This pinion turns a shaft's swing into the straight stroke of a button pusher. Axial positions are from the rack's centreline.

- Rack: acetal, module 0.5, 20°, 4.4 mm wide, pitch line 4.5 mm from the shaft's axis. Stroke 12 mm.
- Tooth force at the current limit: 24 N.
- Shaft: acetal, Ø4.85 with a flat 1.65 from its axis, entering from +2.55 and tapering 0.5° per side toward -4.4.
- Fixed walls face it at +2.7 and -2.7. The shaft runs in a 5 mm bore in the one at +2.7.
- The wall at -2.7 is acetal, 1.3 mm thick, with a greased 6.5 mm bore. Use it to support the pinion on that side, so that no rack load reaches a sensor further along the shaft.
- 200,000 a year.

A 4.5 mm pitch radius at module 0.5 means 18 teeth, and 12 mm of stroke turns them 153°. The teeth are 4.8 mm wide, so they cover the 4.4 mm rack with 0.2 to spare on each side.

At 24 N the root stress is about 24 / (4.4 × 0.5 × 0.31) = 35 MPa. Glass-filled nylon carries that, and it runs against acetal at both rack and bearing.

A 6.4 mm neck reaches to -4.4, right through the wall's bore with 0.1 mm of play. The rack's force is then shared between two sides. Beside the teeth, 7.5 mm shoulders end at ±2.55 and leave 0.15 mm to each wall.

The D bore follows the shaft's taper and is 0.04 mm larger, so it slides on with little lost motion; the walls keep it there. It is a precision moulding, gated on the neck's free end, clear of the teeth.

The model, in CadQuery:

```python
"""Drive pinion. Its neck runs in the wall at -2.7, so that it is borne on both sides and the rack's load never reaches the sensor"""

import math
import cadquery as cq

DRAFT = 0.5  # degrees per side; the D bore narrows toward the neck's free end
LEAD_IN = 0.3
RACK_MODULE = 0.5
PINION_TEETH = 18
PINION_W = 4.8
PRESSURE_ANGLE = 20
JOURNAL_D = 5
JOURNAL_PLAY = 0.15
SEAT_D, SEAT_FLAT, PINION_HUB = JOURNAL_D - JOURNAL_PLAY, 1.65, 2.55
NECK_D, NECK_END, NECK_PLAY = 6.5, -4.4, 0.1  # the bore in the wall at -2.7, where the neck ends, and how much smaller the neck is


def gear_outline(module, teeth, shift=0.0, thinning=0.0):
    """An involute spur gear with rounded roots and a tooth on +x."""
    angle = math.radians(PRESSURE_ANGLE)
    pitch = module * teeth / 2
    base, root, tip = pitch * math.cos(angle), pitch - module * (1.25 - shift), pitch + module * (1 + shift)
    foot = root + 0.2 * module
    start = max(base, foot)
    thickness = module * (math.pi / 2 + 2 * shift * math.tan(angle) - thinning)

    def involute(radius):
        roll = math.acos(min(base / radius, 1))
        return math.tan(roll) - roll

    def polar(radius, turn):
        return radius * math.cos(turn), radius * math.sin(turn)

    def flank(tooth, side, radius):
        half = thickness / (2 * pitch) + involute(pitch) - involute(radius)
        return polar(radius, 2 * math.pi * tooth / teeth + side * half)

    middle = (2 * start + tip) / 3
    outline = cq.Workplane("XY").moveTo(*flank(0, -1, foot))
    for tooth in range(teeth):
        if start > foot:
            outline = outline.lineTo(*flank(tooth, -1, start))
        outline = (
            outline.threePointArc(flank(tooth, -1, middle), flank(tooth, -1, tip))
            .lineTo(*flank(tooth, 1, tip))
            .threePointArc(flank(tooth, 1, middle), flank(tooth, 1, start))
        )
        if start > foot:
            outline = outline.lineTo(*flank(tooth, 1, foot))
        outline = outline.threePointArc(
            polar(root, 2 * math.pi * (tooth + 0.5) / teeth), flank(tooth + 1, -1, foot)
        )
    return outline.close()


def d_outline(diameter, flat, play=0.0):
    """A round with a flat so far from its middle."""
    radius, x = (diameter + play) / 2, flat + play / 2
    y = math.sqrt(radius**2 - x**2)
    return cq.Workplane("XY").moveTo(x, -y).lineTo(x, y).threePointArc((-radius, 0), (x, -y)).close()


hub = cq.Workplane("XY").circle(NECK_D / 2 + 0.5).extrude(PINION_HUB, both=True)
neck = cq.Workplane("XY").circle((NECK_D - NECK_PLAY) / 2).extrude(NECK_END)
bore = (
    d_outline(SEAT_D, SEAT_FLAT, 0.04)
    .extrude(NECK_END - PINION_HUB, taper=DRAFT)
    .translate((0, 0, PINION_HUB))
)

pinion = (
    gear_outline(RACK_MODULE, PINION_TEETH)
    .extrude(PINION_W / 2, both=True)
    .union(hub)
    .union(neck)
    .faces("<Z")
    .edges()
    .chamfer(0.15)
    .cut(bore)
)
pinion = (
    pinion.faces(">Z")
    .edges()
    .filter(lambda edge: edge.BoundingBox().xmax < NECK_D / 2)
    .chamfer(LEAD_IN)
)

result = pinion
```
